The flight controller's circuit board needs a rigid lower housing that rides on soft foam inside a drone, away from rotor vibration. Taking the board's middle as datum, the board is 41 x 27 x 1.6 mm and has two screw holes, at (-17.3, -10.3) and (17.3, 10.3) mm. Two 2.2 mm tapping screws come down through a cover and the board, and end 6 mm below the board's top face, where the cover also meets the housing. Glued to the housing's floor below the board lies a cross-shaped steel weight 1.2 mm thick, with arms 42.4 x 15.6 mm and 29.6 x 28.4 mm, and 3.5 mm or more stays free between the two for components. Four foam pads, 6 mm square, are stuck underneath on a 32 x 18 mm pattern. The hull is dry inside; 3,000 housings a year.

This is a shallow tray with the board as its lid, and ABS moulds it in one shot with no slides.

The outside is 46 x 32 mm at the rim. With 1.5 mm walls that leaves 1 mm round the board. The depth of 8.1 mm adds up from a 1.5 mm floor, the 1.2 mm weight, 3.8 mm of free room and the 1.6 mm board. The board's top is then level with the rim, so the cover can clamp it directly.

Four posts carry the board at its corners, though only two take screws. The other two stop it from rocking, which the gyro would read as motion. They are 4.2 mm across at the top and stand in the corners of the cross-shaped weight, 0.3 mm clear of it. The walls, 0.2 mm from its ends, keep it from shifting, and its glue holds it down.

The pilots are 1.75 mm and run down to the floor's inner face, 0.6 mm beyond the screws' tips. The screws reach 4.4 mm into the posts, but their points take about 1.8 mm of that, so some 2.6 mm of full thread holds. That is short of the usual two diameters. It still shears only over 3.14 x 2.2 x 2.6 = 18 mm2 of ABS, or 180 N at a cautious 10 MPa, which is plenty for a board and cover of a few grams if the driver is set low. The underside is flat for the foam pads, and 1 degree of draft frees the walls.

The model, in CadQuery:

```python
"""Controller case. x and y count from the board's middle, z from the case's underside; the board's top is at CASE_SPLIT."""

import cadquery as cq

DRAFT = 1
SMALL_PILOT = 1.75
BOARD_T = 1.6
CASE_L = 46
CASE_W = 32
CASE_WALL = 1.5
CASE_POST = 6.5
FC_HOLES = ((-17.3, -10.3), (17.3, 10.3))


def rounded(length, width, r):
    return cq.Sketch().rect(length, width).vertices().fillet(r)


CASE_SPLIT = CASE_POST + BOARD_T

case = (
    cq.Workplane("XY", origin=(0, 0, CASE_SPLIT))
    .placeSketch(rounded(CASE_L, CASE_W, 4))
    .extrude(-CASE_SPLIT, taper=DRAFT)
)
cavity = (
    cq.Workplane("XY", origin=(0, 0, CASE_SPLIT))
    .placeSketch(rounded(CASE_L - 2 * CASE_WALL, CASE_W - 2 * CASE_WALL, 4 - CASE_WALL))
    .extrude(CASE_WALL - CASE_SPLIT, taper=DRAFT)
)

post_tops = cq.Workplane("XY", origin=(0, 0, CASE_POST)).pushPoints(
    [*FC_HOLES, *((-x, y) for x, y in FC_HOLES)]
)
posts = post_tops.circle(4.2 / 2).extrude(CASE_WALL - CASE_POST, taper=-DRAFT)
pilots = post_tops.circle(SMALL_PILOT / 2).extrude(CASE_WALL - CASE_POST)

result = case.cut(cavity).union(posts).cut(pilots)
```
